This is the long pin of a universal joint at the end of a motion platform's leg. Each machine has twelve; we need 480 a year.

Datum is the joint's centre. The pin sits in a steel block, in a 13.98 mm bore that runs from -20.9 to +20.9 mm and has 0.5 mm lead-ins. Outside the block, a needle bearing for a 14 mm shaft stands in each fork ear, from 22.55 to 36.55 mm. Between the ears the block has 0.15 mm of play toward either side, and the pin moves with it. The needles run straight on the pin, and the pin must not stick out of the bearings.

Two shorter journals butt on the pin's middle from either side, square to it. An M5 screw that ties them together has to pass through the pin there.

The leg loads the joint with up to 12 kN, half at each end. The joint rocks all day and can't be greased.

Needles need a hard, true track, while the pin itself must stay tough in bending. Case-hardened 16MnCr5 gives both. The pin is turned from bar, cross-drilled, hardened, and ground to 13.995 mm over its whole length. That is 0.015 mm over the block's bore, so it is pressed in, and the same diameter suits the needles.

At each end 6 kN acts at the bearing's middle, 9.15 mm out from where the bore grips. That makes 55 N m and about 204 MPa in the solid 14 mm section.

The length is 72.6 mm, which ends 0.25 mm inside the bearings on either side while the block stands midway. Once the block has slid its 0.15 mm toward one ear, the pin is still 0.10 mm inside there. A pin of 73 mm would stick out 0.10 mm. Chamfers of 0.5 mm lead it through bore and needles.

The cross hole is 6.5 mm, so the M5 screw still passes if the pin sits slightly off. It lies in the middle, inside the block and away from the loaded ends. A drift put through it lines the hole up over the last few millimetres of pressing.

The part in build123d (millimetres):

```python
"""Cross pin. The needles run on its ends. A drift in its hole clocks it as it is pressed in, and the tie screw passes there."""

import math
from build123d import *

LEAD_IN = 0.5  # chamfer on bores, pilots and shaft ends
TRUNNION_D = 13.995
TIE_PASS = 6.5
CROSS_PIN_L = 72.6  # ends 0.1 inside the needle bearings even when the block has slid its 0.15 of play


def outline(corners, plane=Plane.XY):
    """A face through corners (u, v) or (u, v, radius)."""
    points = [Vector(*corner[:2]) for corner in corners]
    ends, edges = [], []
    for k, corner in enumerate(corners):
        back, on = ((points[j % len(points)] - points[k]).normalized() for j in (k - 1, k + 1))
        radius, half = (corner[2] if len(corner) > 2 else 0), math.radians(back.get_angle(on)) / 2
        ends.append([points[k] + way * (radius / math.tan(half)) for way in (back, on)])
        if radius:
            crown = points[k] + (back + on).normalized() * (radius / math.sin(half) - radius)
            edges.append(Edge.make_three_point_arc(ends[k][0], crown, ends[k][1]))
    edges += [Edge.make_line(a[1], b[0]) for a, b in zip(ends, ends[1:] + ends[:1]) if (a[1] - b[0]).length > 1e-6]
    return Face(Wire.combine(edges)[0]).moved(plane.location)


def turned(outside, inside=None):
    """The half section of a round piece; both lists are (diameter, z) from its lower end up."""
    inside = inside or [(0, outside[0][1]), (0, outside[-1][1])]
    return outline([(d / 2, z) for d, z in outside + inside[::-1]], Plane.XZ)


def step(d, low, high, lead=(0, 0)):
    """One diameter of a turned piece, with a chamfer at either end (negative in a bore)."""
    start = [(d - 2 * lead[0], low), (d, low + abs(lead[0]))] if lead[0] else [(d, low)]
    end = [(d, high - abs(lead[1])), (d - 2 * lead[1], high)] if lead[1] else [(d, high)]
    return start + end


CROSS_PIN_OUTSIDE = step(TRUNNION_D, -CROSS_PIN_L / 2, CROSS_PIN_L / 2, (LEAD_IN, LEAD_IN))

with BuildPart() as part:
    revolve(turned(CROSS_PIN_OUTSIDE), Axis.Z)
    with Locations(Rot(0, 90, 0)):
        Hole(TIE_PASS / 2)

result = part.part
```
